Two identical bearings, about 113 mm apart, guide the stem of a pneumatic vacuum valve. One sits in the stainless bonnet beside the baked body, the other in the aluminium base of the air cylinder.

- Stem: ground stainless steel, 11.9 mm across, sliding 14 mm.
- Seat, the same at both places: 15 mm bore, 8.4 mm deep or more, behind an 18 mm counterbore.
- A plate or snap ring, with an opening of at most 15.6 mm, closes the counterbore at least 1.6 mm above its floor.
- Air from a bellows has to pass along the stem.
- Side load: about 5 N, the weight of the moving parts with the valve lying flat.
- Temperature: 450 °C in the bonnet, 150 °C in the cylinder. No grease or plastic in the bonnet.
- 5,000 cycles between services.
- Each valve takes two, so 1,000 are needed a year.

At 450 °C a plastic liner or grease is out, so the bearing is solid aluminium bronze, which can run dry on a stainless stem at this light load. Both places get the same turned part.

The bore is 12 mm, 0.1 mm over the stem. The outside is 15.04 mm, a 0.04 mm press fit. Even if the whole of that closed the bore, 0.06 mm would remain for sliding and for the bellows' air.

Aluminium grows more than bronze, so the press fit in the cylinder eases when warm. A collar, 17.8 mm across and 1.5 mm thick, therefore sits under the snap ring or plate, whose opening is too small to let it out. A groove 1.1 mm wide under the collar clears the corner of the seat, so the collar lies flat.

The body is 8 mm long and ends short of the seat's bottom. Chamfers of 0.3 mm at that end lead it into the bore.

CAD program (FreeCAD, mm):

```python
"""Guide bush."""

import FreeCAD as App
import Part
from FreeCAD import Vector

EDGE = 0.3
STEM_D = 12
BUSH_D = 15
BUSH_L = 8
BUSH_COLLAR_D = 18
BUSH_COLLAR = 1.5


def rounds(d, start, end):
    """A round boss from start to end along Z."""
    return Part.makeCylinder(d / 2, end - start, Vector(0, 0, start))


def groove(face_d, root_d, start, width):
    return rounds(face_d, start, start + width).cut(rounds(root_d, start, start + width))


def rims(piece, *corners):
    """The round edges about Z at these (diameter, z) corners."""
    return [e for e in piece.Edges if isinstance(e.Curve, Part.Circle) for d, z in corners
            if abs(2 * e.Curve.Radius - d) < 0.11 and (e.Curve.Center - Vector(0, 0, z)).Length < 0.01]


bush = rounds(BUSH_D + 0.04, -BUSH_L, 0)
bush = bush.fuse(rounds(BUSH_COLLAR_D - 0.2, 0, BUSH_COLLAR))
bush = bush.cut(rounds(STEM_D, -BUSH_L, BUSH_COLLAR)).removeSplitter()
bush = bush.makeChamfer(EDGE, rims(bush, (BUSH_D, -BUSH_L), (STEM_D, -BUSH_L)))
bush = bush.cut(groove(BUSH_D + 1, BUSH_D - 0.4, -1.1, 1.1)).removeSplitter()

result = bush
Part.show(result)
```
